Fine dust in a robot vacuum gathers on a door under the bin. The owner should see it from outside and open the door by hand.

Origin: hinge line, middle; y forward, z toward the floor from the seat in the cover.

- Hinge: 2.5 mm pins at z 2.8, room for knuckles at x ±42 to ±55; opens about 150°.
- Seat 4.3 mm deep, x ±104.9, to the bin's front at y 59.5. A foam seal, 3 mm free and 2 mm squeezed, surrounds the filter opening, whose sides lie at x ±95. The filter's frame lies 4 mm above the seat, its rim 2.2 mm.
- Catch walls at x ±100, y 51.5, end 9.5 mm above the seat; the way past them is 3.2 mm wide on the outer side. A plate lies 12.4 mm above the seat.
- Finger wells in the cover, as deep as the seat, at x ±96.5 to ±104.3, y 33 to 43.5, bare the door's sides for the owner's grip.
- A rubber nozzle, 1 mm thick at its flange, is clamped on the floor side by 2.2 mm screws at x −91, 0, 91, y 49.5. Its eight slots, 19.5 x 2 mm at 21.5 mm pitch, lie at y 54.4.
- Dust must not fall back through the slots.
- 50,000 a year.

The owner has to see the dust, and the catches must flex at every emptying, so the door is injection moulded in clear polycarbonate, 2.8 mm thick.

Each catch is a leg about 1.2 mm thick, with a 0.85 mm barb whose crest bears on the catch wall 10.3 mm from the leg's root. Its strain is 1.5 x 1.2 x 0.85 / 10.3² = 1.4 %, which needs a cycle test. Polycarbonate cracks first at sharp corners, so the root is rounded by 0.5 mm wherever it meets the door's inside. That lowers the notch effect but doesn't end it, and the sum leaves it out, so the cycle test must cover it. The barb's release side is a ramp, so a pull on the door opens it. A small window through the door over each barb lets the mould form that ramp.

Eight slots match the nozzle's. Behind them a curb stands on the inside and keeps settled dust from sliding back. It joins the three screw bosses, so it stiffens the front edge too. The outer bosses end 1.5 mm short of the opening's sides, and dust could slip round them there. So the curb runs on to x ±94.8, which leaves 0.2 mm, and is only 1.8 mm high beyond the bosses, so that it clears the filter's rim by 0.4 mm.

Collars 0.8 mm high round the screw holes limit how far the 1 mm rubber is squeezed. The knuckles are 5.4 mm round the pins, with 2.7 mm bores, cored by two slides.

The part in build123d (millimetres):

```python
"""Bin door. The origin is the robot's: the hinge line lies at y = -137 and the seat at z = 73.7, and z runs toward the floor."""

import math
from build123d import *

WALL = 2
DRAFT = 1
RIB_DRAFT = 0.6
SHUT_OFF = 3.2  # lean of a window's edges, where the mould's halves meet
RIB = 1.4
RIB_ROOT = WALL / 4  # radius at the foot of a rib or leg
SEAM = 0.3  # gap round a cover
SMALL_PILOT = 1.75
SMALL_BOSS = 5.2
BIN_FRONT = -77.5
PLATE_TOP = 61.3
SEAL = 3
SEAL_SQUEEZE = 1
DOOR_Z = 73.7
DOOR_TOP = 76.5
HINGE_Y = -137
HINGE_D = 5.4
HINGE_PIN = 2.5
KNUCKLE_FROM = 42.3
LUG_FROM = 55
SEAL_Z = DOOR_Z - SEAL + SEAL_SQUEEZE
LEDGE_Z = SEAL_Z - WALL
LIP_SCREWS = [(x, -87.5) for x in (-91, 0, 91)]
LIP_COLLAR = (4.2, 0.8)
NOZZLE_Y, NOZZLE_WIDE, NOZZLE_SLOTS, NOZZLE_PITCH, NOZZLE_WEB = -82.6, 2, 8, 21.5, 2
CLAMP_Z = DOOR_TOP + LIP_COLLAR[1]
CATCH_X, CATCH_Y, CATCH_Z, BARB, BARB_RAMP = 100, -85.5, 64.2, 0.85, 50
FAN_HATCH_FRONT = -117.7
CUT = Mode.SUBTRACT


def tan(degrees):
    return math.tan(math.radians(degrees))


def outline(*corners):
    """A face through corners (x, y) or (x, y, radius)."""
    points, marks = [Vector(*c[:2]) for c in corners], []
    for k, (corner, here) in enumerate(zip(corners, points)):
        back, on = (points[k - 1] - here).normalized(), (points[(k + 1) % len(points)] - here).normalized()
        radius, half = corner[2] if len(corner) > 2 else 0, math.acos(max(-1, back.dot(on))) / 2
        crown = here + (back + on).normalized() * (radius / math.sin(half) - radius) if radius else None
        reach = radius / math.tan(half) if radius else 0
        marks.append((here + back * reach, crown, here + on * reach))
    edges = []
    for (start, crown, end), following in zip(marks, marks[1:] + marks[:1]):
        if crown is not None:
            edges.append(Edge.make_three_point_arc(start, crown, end))
        if (following[0] - end).length > 1e-6:
            edges.append(Edge.make_line(end, following[0]))
    face = Face(Wire(edges))
    return face if face.normal_at().Z > 0 else -face


def symmetric(*half):
    return outline(*half, *[(-c[0], *c[1:]) for c in reversed(half)])


def rect(x0, x1, y0, y1, radius=0):
    return outline((x0, y0, radius), (x1, y0, radius), (x1, y1, radius), (x0, y1, radius))


def centred(wide, long, radius=0, at=(0, 0)):
    return rect(at[0] - wide / 2, at[0] + wide / 2, at[1] - long / 2, at[1] + long / 2, radius)


def disc(diameter, at=(0, 0)):
    return Face(Wire.make_circle(diameter / 2, Plane((*at, 0))))


def discs(diameter, places):
    return [disc(diameter, at) for at in places]


def grown(face, by):
    face = Face(face.outer_wire().offset_2d(by, Kind.INTERSECTION))
    return face if face.normal_at().Z > 0 else -face


def twins(face):
    other = face.mirror(Plane.YZ)
    return [face, other if other.normal_at().Z > 0 else -other]


def tapered(face, z0, z1, draft=DRAFT):
    """The outline at z0, drawn to z1 and narrowing on the way."""
    way = Vector(0, 0, 1 if z1 > z0 else -1)
    solid = Solid.extrude(face.faces()[0].translate((0, 0, z0)), way * abs(z1 - z0))
    if not draft:
        return solid
    return solid.draft([f for f in solid.faces() if abs(f.normal_at().Z) < 0.01], Plane((0, 0, z0), z_dir=way), draft)


def pad(faces, z0, z1, draft=DRAFT, mode=Mode.ADD):
    add([tapered(f, z0, z1, draft) for f in (faces if isinstance(faces, list) else [faces])], mode=mode)


def pocket(faces, z0, z1, draft=DRAFT):
    pad(faces, z0, z1, draft, CUT)


def holes(diameter, places, z0, z1):
    pocket(discs(diameter, places), z0, z1, 0)


def across(face, x0, x1):
    """An outline in (y, z), drawn along x."""
    return Solid.extrude(Plane.YZ.offset(x0) * face.faces()[0], (x1 - x0, 0, 0))


def lengthwise(face, y0, y1):
    """An outline in (x, z), drawn along y."""
    return Solid.extrude(Plane.XZ.offset(-y0) * face.faces()[0], (0, y1 - y0, 0))


def door_outline():
    return symmetric((104.5, BIN_FRONT - 0.3), (104.5, -91), (98, -91), (98, -106), (93, -116.5), (72.5, -131), (LUG_FROM - SEAM, -131),
                     (LUG_FROM - SEAM, HINGE_Y), (KNUCKLE_FROM, HINGE_Y), (KNUCKLE_FROM, -121), (39, FAN_HATCH_FRONT + 0.7))


def door_opening(front=-81.5, corner=1):
    return symmetric((95, front, corner), (95, -105), (90, -114), (71, -128), (48, -128), (43, -114))


def hinge_pin_ways(diameter, x0, x1):
    return [across(disc(diameter, (HINGE_Y, DOOR_TOP)), side * x0, side * x1) for side in (1, -1)]


def catch_windows():
    """Over each barb, so that the mould can form the ramp that lets it go."""
    foot, rise = CATCH_Z - 0.1, 3 / tan(BARB_RAMP)
    window = tapered(rect(CATCH_X - BARB - 0.2, CATCH_X - 0.1, CATCH_Y - 3.7, CATCH_Y + 3.7), foot - 2, DOOR_TOP + 2, -SHUT_OFF)
    window &= lengthwise(outline((CATCH_X - 3, foot - rise), (CATCH_X + 3, foot + rise), (CATCH_X + 3, 90), (CATCH_X - 3, 90)), -100, -70)
    return [window, window.mirror(Plane.YZ)]


def nozzle_slots():
    return [centred(NOZZLE_PITCH - NOZZLE_WEB, NOZZLE_WIDE, at=((k - (NOZZLE_SLOTS - 1) / 2) * NOZZLE_PITCH, NOZZLE_Y)) for k in range(NOZZLE_SLOTS)]


tip = PLATE_TOP + 0.3
leg = outline((CATCH_X - BARB, DOOR_Z), (CATCH_X + 1.75, DOOR_Z), (CATCH_X + 1.1, tip), (CATCH_X, tip), (CATCH_X - BARB, CATCH_Z - 1.1))
bead = (grown(door_opening(), 2.4) - grown(door_opening(), 0.6)) & rect(-120, 120, -150, -92.5)
(first, y), (last, _) = LIP_SCREWS[0], LIP_SCREWS[-1]
with BuildPart() as door:
    pad(door_outline(), DOOR_Z, DOOR_TOP, 0)
    pad([bead.face(), *twins(rect(CATCH_X + 1.4, 104.2, -90.5, -80, 1))], DOOR_TOP, DOOR_TOP + 1.3, 10)
    pad(twins(rect(KNUCKLE_FROM, LUG_FROM - SEAM, HINGE_Y, -124)), DOOR_TOP, DOOR_TOP + 1.3, 0)
    add(hinge_pin_ways(HINGE_D, KNUCKLE_FROM, LUG_FROM - SEAM))
    add(hinge_pin_ways(HINGE_PIN + 0.2, KNUCKLE_FROM, LUG_FROM), mode=CUT)
    # the nozzle's slots, the lip's bosses with collars for its clamp, and a curb that keeps the dust from the slots
    pocket(nozzle_slots(), DOOR_TOP, DOOR_Z, 0)
    pad([*discs(SMALL_BOSS - 0.2, LIP_SCREWS), rect(first, last, y - RIB / 2, y + RIB / 2)], DOOR_Z, LEDGE_Z + 1.3)
    pad(twins(rect(last, 94.8, y - RIB / 2, y + RIB / 2)), DOOR_Z, DOOR_Z - 1.8)  # the curb's ends, low enough to clear the filter's rim
    pad(discs(LIP_COLLAR[0], LIP_SCREWS), DOOR_TOP, CLAMP_Z, 0)
    holes(SMALL_PILOT + 0.05, LIP_SCREWS, CLAMP_Z, LEDGE_Z + 2.4)
    for face in twins(leg):  # snap legs
        add(lengthwise(face, -100, -70) & tapered(centred(220, 7, at=(0, CATCH_Y)), DOOR_Z, 55, RIB_DRAFT))
    # round roots of the legs; the windows then take the radius off their inner side
    fillet([e for e in door.edges() if abs(e.center().Z - DOOR_Z) < 0.01 and abs(abs(e.center().X) - CATCH_X) < 2 and abs(e.center().Y - CATCH_Y) < 4], RIB_ROOT)
    add(catch_windows(), mode=CUT)

result = door.part
```
